Inner half of a toy robot's hollow right thigh, which swings 13° each way. Datum: hip axis on the open face; x rearward, y up, z inboard.

- Outer half's rim: x = -22 to 6.5 at y = -44, -21.5 to 9 at -32, -16 to 13 at 0. It has a screw socket at (1.5, -24) and a 4.6 mm screw boss at (0, -52), 1 mm past the face.
- Hip shaft: 5 mm, at (0, 0). Pelvis side: z = 10.3.
- Fixed in the pelvis, passing through: 4 mm shaft at (-9, 0), which must stop the swing; 3 mm finger at (-5.7, -3.1).
- 4.2 mm ball at (0, -10.5, 7.2), moved by the thigh.
- Motor plug: passage 5.3 x 7 mm, centred on (7.5, 0.9).
- Link on the 4 mm shaft, 5.6 mm thick, to be kept there.
- Shin: 19 mm thick tongue round (0, -52), with a 7.65 mm hole there to turn on; shoulder 1.5 mm below.
- Load: 27 N down, 70 N on the stop.
- 200,000 a year.

So many things cross this wall that moulding is the only sensible way to make it. It is ABS, 1.6 mm thick, and every opening faces the way the mould opens.

The hip side is flat at z = 10, which leaves 0.3 mm to the pelvis. A boss makes the 5.2 mm bearing more than 9 mm long. Beside it the wall is 2.8 mm thick, because the 4 mm shaft stops the thigh at the ends of a curved slot there: 70 N / (4 x 2.8) = 6.3 MPa at its upper end. A second curved slot clears the finger. It runs into the lower end of the first, where only 2.9 mm of the shaft's width bears: 70 N / (2.9 x 2.8) = 8.6 MPa. ABS yields near 40 MPa, so both ends hold.

The ball has a slot 4.36 mm wide and 5.4 mm high, so it can creep up and down as the thigh swings. A rib ends 0.2 mm from the link and keeps it on its shaft.

At the knee a 19 mm disc covers the tongue, and a thicker pad stiffens it round the screw well. The lower edge slopes so that it shuts on the shin at 13°. There is also a small window near the front edge.

CAD program (FreeCAD, mm):

```python
"""Right inner thigh shell."""

import math
import FreeCAD as App
import Part
from FreeCAD import Vector

KNEE_HEIGHT = 90
THIGH_LENGTH = 52
LINK_AHEAD = 9  # the parallel link's pins, ahead of hip and knee
STRIDE_LIMIT = 13
WALL = 1.6
DRAFT, SHUT_OFF = 1.5, 3.2  # walls, and the edges of windows where the mould's halves shut on each other
PILOT_D, PILOT_DEPTH, CLEAR_D, PIN_DRAFT = 1.8, 18, 2.5, 0.55
BOSS_D, WELL_D, WELL_BOSS_D = 4.6, 4.7, 7.2
SPIGOT = 1  # a boss enters its mate by this much and locates the halves
SEAT = SPIGOT + WALL
GUSSET = 1
SHIN = [(20, -9, 31, 15, 19, 5), (36, -11, 32, 16, 20, 5.5), (50, -13.5, 30, 15.5, 19, 5), (63, -14, 24, 15, 17, 4.5), (76, -18, 16, 15.5, 16, 4), (84.5, -21, 13.5, 16, 16.3, 4), (88.5, -19.5, 12, 14.5, 15, 3.5)]
TONGUE_WIDTH = 9.5
LINK_SIZE = 5.6
THIGH = [(-56, -21, 6, 15.3, 4), (-44, -22, 6.5, 15.5, 4), (-32, -21.5, 9, 14.6, 4), (-16, -19.3, 12, 12, 3.6), (0, -16, 13, 9.4, 2.8), (5, -14.4, 11.5, 8.5, 2.6), (8, -10.5, 8, 7.6, 2.4)]  # height, front, back, half width, chamfer
THIGH_INNER = [15.5, 16, 16, 15, 13, 12, 11.5]
THIGH_FLAT = 10
KNEE_DISC_D, KNEE_DISC_FACE = 19, 18.5
THIGH_SCREW, KNEE_SCREW = [(1.5, -24, 0)], [(0, -THIGH_LENGTH, 0)]  # the first one's head lies in the outer half, the second one's in this half
THIGH_WINDOW = [(-14.4, -9), (-9.8, -9), (-9.8, -17), (-12, -17), (-14.4, -13.5)]
KNEE_TAB, KNEE_TAB_WIDTH = [(5.6, -43.3), (8.3, -42.3), (8.9, -39.5), (6.4, -39.5)], 2.7
HIP_SHAFT = 5
LINK_SHAFT = 4
PIVOT_PLAY = 0.2
HIP_BOSSES = (9.8, 8.4)
HIP_WALL = 2.8
STAY_FINGER = (-5.7, -3.1)
FINGER_ROOT = 3
LEAD_WINDOW = [(4.9, -2.6), (10.2, -2.6), (10.2, 4.4), (4.9, 4.4)]
ROCKER_DROP = 10.5
ROCKER_BALL = 4.2


def slope(degrees):
    return math.tan(math.radians(degrees))


def oblong(x0, x1, y0, y1):
    return [(x0, y0), (x1, y0), (x1, y1), (x0, y1)]


def shifted(outline, at):
    return [(at[0] + x, at[1] + y) for x, y in outline]


def stroke(a, b, wide):
    """The outline of a straight band from a to b."""
    a, b = Vector(*a), Vector(*b)
    n = (b - a).normalize().cross(Vector(0, 0, wide / 2))
    return [(p.x, p.y) for p in (a + n, b + n, b - n, a - n)]


def rounded(points, blend, closed=True):
    """A wire through the points, each corner eased over blend to either side."""
    edges, eased = [], []
    for k, p in enumerate(points):
        ease = blend if closed or 0 < k < len(points) - 1 else 0
        eased.append([p + (q - p) * min(ease / (q - p).Length, 0.42) for q in (points[k - 1], points[(k + 1) % len(points)])])
    for k, (a, b) in enumerate(eased):
        if (a - b).Length > 1e-6:
            curve = Part.BezierCurve()
            curve.setPoles([a, points[k], b])
            edges.append(curve.toShape())
        edges.append(Part.makeLine(b, eased[(k + 1) % len(points)][0]))
    return Part.Wire(edges)


def outward(points, k):
    """How corner k of an anticlockwise outline moves when its sides move out by 1."""
    a = (points[k] - points[k - 1]).normalize()
    b = (points[(k + 1) % len(points)] - points[k]).normalize()
    return Vector(a.y + b.y, -a.x - b.x, 0) * (1 / (1 + a.dot(b)))


def prism(outline, z0, z1, draft=DRAFT, inset=0, blend=0):
    """An outline at z0, drawn to z1 and narrowing on the way by draft."""
    points = [Vector(*p) for p in outline]
    if sum(p.cross(q).z for p, q in zip(points, points[1:] + points[:1])) < 0:
        points.reverse()
    levels = (z0, inset), (z1, inset + abs(z1 - z0) * slope(draft))
    wires = [rounded([p - outward(points, k) * shrink + Vector(0, 0, z) for k, p in enumerate(points)], blend) for z, shrink in levels]
    return Part.makeLoft(wires, True, True)


def post(at, d, z0, z1, draft=0):
    """A round post or hole, d across at z0, widening by draft toward z1."""
    high = z1 - z0
    if draft:
        shape = Part.makeCone(d / 2, d / 2 + high * slope(draft), high)
    else:
        shape = Part.makeCylinder(d / 2, high)
    shape.Placement = App.Placement(Vector(at[0], at[1], z0), App.Rotation(Vector(0, 0, 1), math.degrees(math.atan2(0.8, 0.6))))
    return shape


def turned(profile, origin=(0, 0, 0)):
    """A solid of revolution from (radius, distance along the axis) points."""
    origin = Vector(*origin)
    points = [origin + Vector(0.6 * r, 0.8 * r, z) for r, z in profile]
    return Part.Face(Part.makePolygon(points + points[:1])).revolve(origin, Vector(0, 0, 1), 360)


def across(profile, x0, x1):
    """A (y, z) profile drawn across from x0 to x1."""
    points = [Vector(x0, y, z) for y, z in profile]
    return Part.Face(Part.makePolygon(points + points[:1])).extrude(Vector(x1 - x0, 0, 0))


def below(z):
    return Part.makeBox(700, 700, 100, Vector(-350, -350, z - 100))


def rib(outline, z0, draft=0.6):
    """A rib that ends at z0 and thickens toward the wall."""
    return prism(outline, z0, z0 + 34, -draft)


def gusset(a, b, z0):
    """A thin rib from a to b that stays a post."""
    return rib(stroke(a, b, GUSSET), z0, 0.55)


def limb_section(front, back, high_front, high_back, chamfer, lean=5):
    rear, fore = (high_back - chamfer) * slope(lean), (high_front - chamfer) * slope(lean)
    return [(back, 0), (back - rear, high_back - chamfer), (back - rear - chamfer, high_back), (front + fore + chamfer, high_front), (front + fore, high_front - chamfer), (front, 0)]


def last_before(values, limit):
    """The index of the last of the rising values that is not above the limit."""
    return sum(1 for v in values if v <= limit) - 1


def between(rows, y):
    """The row at y, on curves that pass through the given rows and never overshoot them."""
    k = min(max(last_before([r[0] for r in rows], y), 0), len(rows) - 2)
    rate = lambda j, i: (rows[j + 1][i] - rows[j][i]) / (rows[j + 1][0] - rows[j][0])
    step = rows[k + 1][0] - rows[k][0]
    t, row = (y - rows[k][0]) / step, []
    for i in range(1, len(rows[0])):
        pairs = [(rate(max(j - 1, 0), i), rate(min(j, len(rows) - 2), i)) for j in (k, k + 1)]
        p, q = [2 * a * b / (a + b) * step if a * b > 0 else 0 for a, b in pairs]
        row.append((1 - t) ** 2 * ((1 + 2 * t) * rows[k][i] + t * p) + t * t * ((3 - 2 * t) * rows[k + 1][i] + (t - 1) * q))
    return row


def body(rows, section, inset=0, blend=1.2, count=9):
    """Half of a link, lofted along y through rows (y, sizes of the section). With an inset it is the room inside, and reaches past the seam."""
    first, last = rows[0][0], rows[-1][0]
    corners = lambda y: [Vector(*p) for p in section(*between(rows, min(max(y, first), last)))]
    fine = [first + inset + (last - first - 2 * inset) * k / 60 for k in range(61)]
    shapes = [corners(y) for y in fine]
    run = [0]
    for a, b in zip(shapes, shapes[1:]):
        run.append(run[-1] + math.hypot(fine[1] - fine[0], max((p - q).Length for p, q in zip(a, b))))
    wires = []
    for k in range(count):
        goal = run[-1] * k / (count - 1)
        i = min(last_before(run, goal), 59)
        y = fine[i] + (fine[1] - fine[0]) * (goal - run[i]) / (run[i + 1] - run[i])
        points = corners(y)
        if inset:
            ways = [Vector(1, 0, 0), *(outward(points, j) for j in range(1, len(points) - 1)), Vector(-1, 0, 0)]
            near = [(corners(y + inset * math.sin(a / 4)), inset * math.cos(a / 4)) for a in range(-6, 7)]
            reach = [max((p - other[j]).dot(way) / way.dot(way) + r for other, r in near) for j, (p, way) in enumerate(zip(points, ways))]
            points = [p - way * r for p, way, r in zip(points, ways, reach)]
            for j, i in ((0, 1), (-1, -2)):
                points[j] = points[j] + Vector(abs(points[j].x - points[i].x) / max(points[i].y, 3) * (1 if j == 0 else -1), -1, 0)
        tilt = slope(DRAFT) - 2 * slope(DRAFT) * (y - fine[0]) / (fine[-1] - fine[0])
        points = [Vector(p.x, y + p.y * tilt, p.y) for p in points]
        wires.append(rounded(points, max(blend - 0.4 * inset, 0.5), closed=False))
    loft = Part.makeLoft(wires, True, False, False, 8)
    # The underside becomes a true plane, so that it merges with its neighbours
    faces = []
    for face in loft.Faces:
        if face.BoundBox.ZMax < 0.1:
            face = Part.Face(face.OuterWire)
            if face.normalAt(0, 0).z > 0:
                face.reverse()
        faces.append(face)
    return Part.makeSolid(Part.makeShell(faces))


def floor(inset):
    """Where a form starts: on the seam, or past it for a room."""
    return -1 if inset > 0 else 0


def height(form, at):
    line = Part.makeLine(Vector(at[0], at[1], -50), Vector(at[0], at[1], 50))
    return max(v.Z for v in line.common(form).Vertexes)


def within(middle, features):
    """Bosses and ribs, ended in the middle of the wall that they stand on."""
    limit = middle.fuse(below(0))
    return [feature.common(limit) for feature in features]


def bosses(screws):
    return [post(s, BOSS_D, s[2] - SPIGOT, 40, 0.6) for s in screws]


def pilots(screws, room):
    """They core each boss down to the wall, as far as a pin can reach."""
    return [post(s, PILOT_D, s[2] - SPIGOT, min(height(room, s) - 0.3, s[2] - SPIGOT + PILOT_DEPTH), -PIN_DRAFT) for s in screws]


def well_bosses(screws):
    return [post(s, WELL_BOSS_D, -s[2], 40, 0.7) for s in screws]


def wells(screws):
    """The spigot's socket, the screw's hole and the well for its head."""
    profile = [(0, -0.1), (BOSS_D / 2 + 0.3, -0.1), (BOSS_D / 2 + 0.12, 0.3), (BOSS_D / 2 + 0.1, SPIGOT), (CLEAR_D / 2, SPIGOT), (CLEAR_D / 2, SEAT), (WELL_D / 2, SEAT), (WELL_D / 2 + 45 * slope(0.7), SEAT + 45), (0, SEAT + 45)]
    return [turned(profile, (x, y, -meet)) for x, y, meet in screws]


def thigh_form(inset):
    rows = [(y, front, back, inner, inner, edge) for (y, front, back, wide, edge), inner in zip(THIGH, THIGH_INNER)]
    drop = -THIGH_LENGTH - (KNEE_HEIGHT - SHIN[-1][0]) / math.cos(math.radians(STRIDE_LIMIT))
    r, face = KNEE_DISC_D / 2 - inset, KNEE_DISC_FACE - inset
    form = body(rows, limb_section, inset, count=11)
    # The lower edge shuts on the shin at the end of a stride
    form = form.common(prism([(x, drop - x * slope(STRIDE_LIMIT)) for x in (-40, 9)] + [(30, 30), (-40, 30)], -2, 30, DRAFT, inset - 2 * slope(DRAFT)))
    form = form.cut(across([(20, THIGH_FLAT - inset), (-20 - inset / 2, THIGH_FLAT - inset), (-30 - inset / 2, 20 - inset), (20, 20)], -40, 40))
    disc = turned([(0, floor(inset)), (r + 0.3, floor(inset)), (r, face - 1.6 + inset / 2), (r - 1.6 + inset / 2, face), (0, face)], (0, -THIGH_LENGTH, 0))
    return form.fuse(disc).removeSplitter()


def thigh_notches():
    """Room for the shin's tongue through the whole stride."""
    return [prism(shifted([(-17.2, -14), (14, -14), (14, 8.4), (-13, 8.4), (-17.2, 6)], (0, -THIGH_LENGTH)), -1, TONGUE_WIDTH + 0.25, SHUT_OFF, -0.32)]


def knee_pad():
    """It stiffens the disc round the pivot boss"""
    return post((0, -THIGH_LENGTH), 12, KNEE_DISC_FACE - WALL - 1, KNEE_DISC_FACE, 30)


def knee_ring():
    return turned([(3.4, 0), (3.7, -0.3), (5.2, -0.3), (5.5, 0), (5.5, 1), (3.4, 1)], (0, -THIGH_LENGTH, KNEE_DISC_FACE))


def knee_tab():
    return prism(KNEE_TAB, 0, KNEE_TAB_WIDTH, 3)


def link_rib():
    """One in each half keeps the link's upper eye on its shaft"""
    return rib(oblong(-18, -LINK_AHEAD - LINK_SHAFT / 2 - 0.5, -0.6, 0.6), LINK_SIZE / 2 + 0.2)


def swept_slot(at, d):
    """The slot in which a pin of the hip frame, d across, swings through a stride; its ends meet the pin."""
    r, middle = math.hypot(*at), math.atan2(at[1], at[0])
    sweep = math.radians(STRIDE_LIMIT) - PIVOT_PLAY / r
    half = d / 2 + PIVOT_PLAY
    start, end = middle - sweep, middle + sweep
    polar = lambda radius, angle: Vector(radius * math.cos(angle), radius * math.sin(angle), 0)
    start_tip = polar(r, start) + polar(half, start - math.pi / 2)
    end_tip = polar(r, end) + polar(half, end + math.pi / 2)
    arcs = [
        Part.Arc(polar(r + half, start), polar(r + half, middle), polar(r + half, end)),
        Part.Arc(polar(r + half, end), end_tip, polar(r - half, end)),
        Part.Arc(polar(r - half, end), polar(r - half, middle), polar(r - half, start)),
        Part.Arc(polar(r - half, start), start_tip, polar(r + half, start)),
    ]
    return Part.Face(Part.Wire([arc.toShape() for arc in arcs]))


def rocker_slot():
    return oblong(-ROCKER_BALL / 2 - 0.08, ROCKER_BALL / 2 + 0.08, -ROCKER_DROP - 2.8, -ROCKER_DROP + 2.6)


def make_right_inner_thigh_shell():
    r, mouth, (x, y, _) = (HIP_SHAFT + PIVOT_PLAY) / 2, THIGH_FLAT - WALL / 2, THIGH_SCREW[0]
    room = thigh_form(WALL)
    shell = thigh_form(0).fuse(knee_tab()).removeSplitter()
    shell = shell.cut([room, knee_ring(), *thigh_notches()])
    hip = [prism(oblong(-16, 1, -7, 7), THIGH_FLAT - HIP_WALL, 12, -2), post((0, 0), HIP_BOSSES[1], 0.1, 20, 0.7), prism(rocker_slot(), 6.4, 12, -1, -1.2)]
    shell = shell.fuse(within(thigh_form(WALL / 2), bosses(THIGH_SCREW) + well_bosses(KNEE_SCREW) + hip + [knee_pad(), link_rib(), gusset((x, y - 7), (x, y + 7), 1.5)])).removeSplitter()
    shell = shell.cut(pilots(THIGH_SCREW, room) + wells(KNEE_SCREW))
    shell = shell.cut(turned([(0, 0), (r + 0.09, 0), (r, mouth), (r, mouth + 0.3), (r + 0.5, THIGH_FLAT), (0, THIGH_FLAT)]))
    shell = shell.cut([prism(rocker_slot(), mouth, 6.3, -0.6), prism(rocker_slot(), mouth, THIGH_FLAT + 0.2, -40)])
    shell = shell.cut([prism(window, THIGH_FLAT - WALL - 0.1, THIGH_FLAT + 1, 0, blend=0.8) for window in (LEAD_WINDOW, THIGH_WINDOW)])
    # The link's shaft and the spring's finger pass here; the ends of the shaft's slot are the hip's stops
    for slot in (swept_slot((-LINK_AHEAD, 0), LINK_SHAFT), swept_slot(STAY_FINGER, FINGER_ROOT + PIVOT_PLAY)):
        slot.translate(Vector(0, 0, THIGH_FLAT - HIP_WALL))
        shell = shell.cut(slot.extrude(Vector(0, 0, 4)))
    return shell.removeSplitter()


result = make_right_inner_thigh_shell()
Part.show(result)
```
